This is the left ear of a toy dog: a flap that lies against the side of the head and hides part of its seam.

The head is split across, into a face and a back, on a plane through the neck axis. Measure from the neck axis, and up from the top of the body's collar, which lies 1.4 mm below the head's base. The head's side wall is about 37.6 mm out at 41 mm up. There it has a notch on the seam, 11.4 mm high and 2.0 mm wide. Inside, a 2.3 mm screw runs fore and aft, 30.5 mm out and 41 mm up, between two bosses whose faces are 1.6 mm apart. The head's curved surface is shared with you, so follow it. The ears are fitted to the face first; the back of the head then slides on from behind, under them.

Stay within 55 mm of the middle plane. The test is a 90 N pull straight out to the side. The ear doesn't move on the head. Yearly need: 200,000.

A 90 N pull would peel off a glued flap, so the ear hangs on the screw that is already there. A tab, 10.7 mm high and 1.36 mm thick at its tip, passes through the notch and lies between the bosses. The screw goes through its 2.5 mm hole. The tab runs 3.8 mm past the screw's axis, so a pull shears two strips of 2.55 × 1.4 mm: 90 / 7.1 = 13 MPa, which ABS can bear.

The flap is about 48 mm high and 25 mm wide, and stands 47.4 mm from the middle, inside the 55 mm limit. It is hollow with a 1.5 mm wall, to save material and limit sink marks on the outer side. But the tab is 2.0 mm thick where it meets that wall, so on a glossy face a sink mark will show opposite it. The mould's outer face must get a fine texture to hide it before the ear is made.

Ahead of the seam, its open edge follows the head's surface at a gap of 0.25 mm, so that the tab sets the position and not the rim. Behind the seam the edge runs nearly straight back, so that the back of the head can slide under it, and the gap grows to about 1.5 mm at the rear. The ear is injection moulded, with a slide for the cross hole.

The part in CadQuery (millimetres):

```python
"""Ear left. X runs toward the dog's tail, Y up the neck axis and Z out to the dog's left.

The origin lies on the neck axis, level with the top of the body's collar.
"""

import math
import cadquery as cq

WALL = 1.5
DRAFT = 1
CLEAR_D = 2.5
HEAD = [
    (1.2, 0, 0, 0, 0, 0, 0),
    (1.7, 16.5, 19, 17, 0, 0, 0),
    (2.8, 26, 31, 28, 0.12, 0, 0),
    (11.5, 33.5, 43, 35, 0.25, 0, 0.3),
    (20, 40, 45.5, 37, 0.36, 1, 0.7),
    (29, 41.5, 42.5, 38, 0.38, 2.5, 1),
    (37, 39.7, 41.5, 38, 0.38, 3, 1),
    (38, 39.5, 37.5, 38, 0.26, 0.5, 1),
    (39, 39.3, 37.3, 37.9, 0.23, 0, 1),
    (44.5, 38, 36.8, 37.5, 0.21, 0, 1),
    (54, 35, 32, 35.5, 0.18, 0, 0.5),
    (67.5, 29.5, 23.5, 28.5, 0.11, 0, 0),
    (75, 12, 11, 13.5, 0, 0, 0),
    (75, 0, 0, 0, 0, 0, 0),
]
CHEEK_WAVE = [(3,), (3,), (-3,), (-2.5,), (0,), (-4,), (-5,), (-5,)]  # from the bridge of the nose round to the ear
SNOUT_WIDTH, SKULL_FULLNESS, HEAD_SECTIONS = 15, 0.06, 40
EAR = [
    (19, -2, -2, 38, 38),
    (19, -10.5, 6, 38, 45.3),
    (25, -16, 11.5, 38.3, 48),
    (41, -14.5, 11.5, 35, 47.2),
    (54.5, -10, 9.5, 31.2, 41.5),
    (66.8, -2, 7, 24.5, 35.3),
    (66.8, 2.5, 2.5, 24.5, 24.5),
]
EAR_SCREW = cq.Vector(30.5, 41)
EAR_TAB = 11
EAR_TAB_THICK = 1.6
EAR_GAP = 0.25


def rib(xs, ys, tip, root, draft=DRAFT):
    """A rib or pocket along Z that spans xs and ys at its tip and grows toward its root."""
    grow = 2 * abs(root - tip) * math.tan(math.radians(draft))
    middle, size = (sum(xs) / 2, sum(ys) / 2), (abs(xs[1] - xs[0]), abs(ys[1] - ys[0]))
    return (
        cq.Workplane("XY", origin=(*middle, tip))
        .rect(*size)
        .workplane(offset=root - tip)
        .rect(size[0] + grow, size[1] + grow)
        .loft(ruled=True)
    )


def around(middle, size):
    return middle - size / 2, middle + size / 2


def blend(rows, share):
    """The row at share (0 to 1) of the cubic spline that has rows as its control points."""
    spans = len(rows) - 3
    knots, at = [0, 0, 0, *range(spans + 1), spans, spans, spans], min(max(share, 0), 1) * spans
    first = min(int(at), spans - 1)
    near = list(rows[first : first + 4])
    for level in (1, 2, 3):
        for k in range(3, level - 1, -1):
            part = (at - knots[first + k]) / (knots[first + k + 4 - level] - knots[first + k])
            near[k] = [a + (b - a) * part for a, b in zip(near[k - 1], near[k])]
    return near[3]


def oval(turn, fullness):
    """A point of the unit oval: an ellipse at fullness 0, nearly square at 0.5."""
    cos, sin = math.cos(turn), math.sin(turn)
    return cos * (1 + fullness * sin * sin), sin * (1 + fullness * cos * cos)


def stretch(unit, low, middle, high):
    return middle + unit * (high - middle if unit > 0 else middle - low)


def steps(start, end, count):
    return [start + (end - start) * k / count for k in range(count + 1)]


def pole_to_pole(start, count):
    """Shares for the sections of a closed skin, which crowd toward its ends."""
    return [start, start + 0.004, start + 0.01, start + 0.018, *steps(start + 0.03, 0.966, count), 0.978, 0.986, 0.992, 0.996]


def levelled(ring):
    middle = sum(ring, cq.Vector()) * (1 / len(ring))
    normal = sum(((a - middle).cross(b - middle) for a, b in zip(ring, ring[1:] + ring[:1])), cq.Vector()).normalized()
    return [point - normal * (point - middle).dot(normal) for point in ring]


def skin(form, shares, turns):
    """A solid lofted through closed sections of a form."""
    rings = [[form(share, turn) for turn in turns[:-1]] for share in shares]
    rings[0], rings[-1] = levelled(rings[0]), levelled(rings[-1])
    wires = [cq.Wire.assembleEdges([cq.Edge.makeSpline(ring, periodic=True, parameters=turns)]) for ring in rings]
    return cq.Workplane(obj=cq.Solid.makeLoft(wires))


def head_form(rows, share, turn):
    """X to the dog's left, Y up the neck, Z forward; turn 0 is the middle of the face."""
    height, half, face, back, fullness, snout, wave = blend(rows, share)
    ahead, left = oval(turn, fullness if math.cos(turn) > 0 else SKULL_FULLNESS)
    face += snout * math.exp(-((half * left / SNOUT_WIDTH) ** 2))
    height += wave * blend(CHEEK_WAVE, math.acos(math.cos(turn)) / (math.pi / 2))[0]
    return cq.Vector(half * left, height, stretch(ahead, -back, 0, face))


def ear_form(rows, share, turn):
    height, front, rear, base, crest = blend(rows, share)
    out, back = oval(turn, 0.1)
    return cq.Vector(stretch(back, front, (front + rear) / 2, rear), height, base + (crest - base) * out)


def ear_skin(wall=0.0):
    ends = [wall, wall, wall / 2, 0, 0, -wall, -wall]
    rows = [(z + end, front + wall * (front < rear), rear - wall * (front < rear), base, crest - wall * (front < rear)) for (z, front, rear, base, crest), end in zip(EAR, ends)]
    return skin(lambda share, turn: ear_form(rows, share, turn), steps(0.01, 0.99, 20), steps(-math.pi, math.pi, 24))


def under_ear(lift):
    """The head in an ear's own axes. Behind the seam it runs on nearly straight, so that the back of the head slides under the ear."""
    def form(share, turn):
        point = head_form(HEAD, share, turn)
        return cq.Vector(-point.z * (1 if point.z > 0 else 4), point.y, point.x + lift)

    return skin(form, pole_to_pole(0.004, HEAD_SECTIONS), steps(-math.pi, math.pi, 48))


tab = around(0, EAR_TAB_THICK - 0.24), around(EAR_SCREW.y, EAR_TAB - 0.3), EAR_SCREW.x - 3.8
room = ear_skin(WALL).cut(rib(*tab, 50))
screw_hole = cq.Workplane("YZ", origin=(0, EAR_SCREW.y, EAR_SCREW.x)).circle(CLEAR_D / 2).extrude(2, both=True)
ear = (
    ear_skin()
    .cut(under_ear(EAR_GAP))
    .cut(room)
    .union(rib(*tab, 42))
    .cut(screw_hole)
)

result = ear
```
